A fixed, hardened pin of 2 mm diameter carries the gears of a small winch servo, and each end rests in a boss of glass-filled nylon, 7.4 mm across. At stall on 6 V the more heavily loaded end pushes sideways with 140 N and the other with 77 N, and the plastic should see no more than 20 MPa. Design the piece between pin and boss. At the heavier end the mouth of the boss is relieved over the first 0.25 mm of the piece; at the other the first 0.5 mm is unsupported. Each seat ends 1.8 mm behind the piece's exposed face. A greased gear may run against the exposed face. The pin must slide in by hand at assembly. Two go into each servo, so 40,000 a year.

Resting directly in the boss, the pin would press on a strip only 2 mm wide. A bush 5 mm across spreads the load and still leaves about 1.2 mm of plastic round it. At 1.8 mm long, less the relieved mouth and a 0.1 mm edge break, it bears over 1.45 mm at the heavier end: 140 / (5 × 1.45) = 19 MPa, close under the limit. At the other end it bears over 1.2 mm: 77 / (5 × 1.2) = 13 MPa.

It is turned from brass C360 bar, which cuts cleanly at this size and gives the greased gear a good face to run on. The outside is knurled and 0.05 mm over size, so it grips when pressed into the nylon.

The bore is reamed to 2.02 mm, close enough to hold the pin upright and loose enough to slide it in. A 0.3 mm lead-in at one end guides the pin; that end faces the gears.

The model, in build123d:

```python
"""Pin bush. Knurled outside."""

from build123d import *

LEAD_IN = 0.3
BREAK = 0.1
PIN_D = 2
PIN_PLAY = 0.02
PIN_BUSH_D = 5
PIN_BUSH_L = 1.8
KNURL_PRESS = 0.05


def stepped_blank(d, length, bore, stub_d=None, stub_l=0, mouth=LEAD_IN):
    """Closed (diameter, z) profile of the bush. z = 0 is the end at the bottom of the seat; the bore's lead-in is at the upper end. stub_d and stub_l would step that end down; this bush has no such step."""
    nose = [(d, length - stub_l), (stub_d, length - stub_l), (stub_d, length - LEAD_IN), (stub_d - LEAD_IN, length)] if stub_d else [(d, length - BREAK), (d - 2 * BREAK, length)]
    return [(bore, 0), (d - 2 * BREAK, 0), (d, BREAK), *nose, (bore + 2 * mouth, length), (bore, length - mouth)]


PIN_BUSH_BLANK = stepped_blank(PIN_BUSH_D + KNURL_PRESS, PIN_BUSH_L, PIN_D + PIN_PLAY)
profile = PIN_BUSH_BLANK

with BuildPart() as p:
    with BuildSketch(Plane.XZ):
        Polygon(*[(d / 2, z) for d, z in profile], align=None)
    revolve(axis=Axis.Z)

result = p.part
```
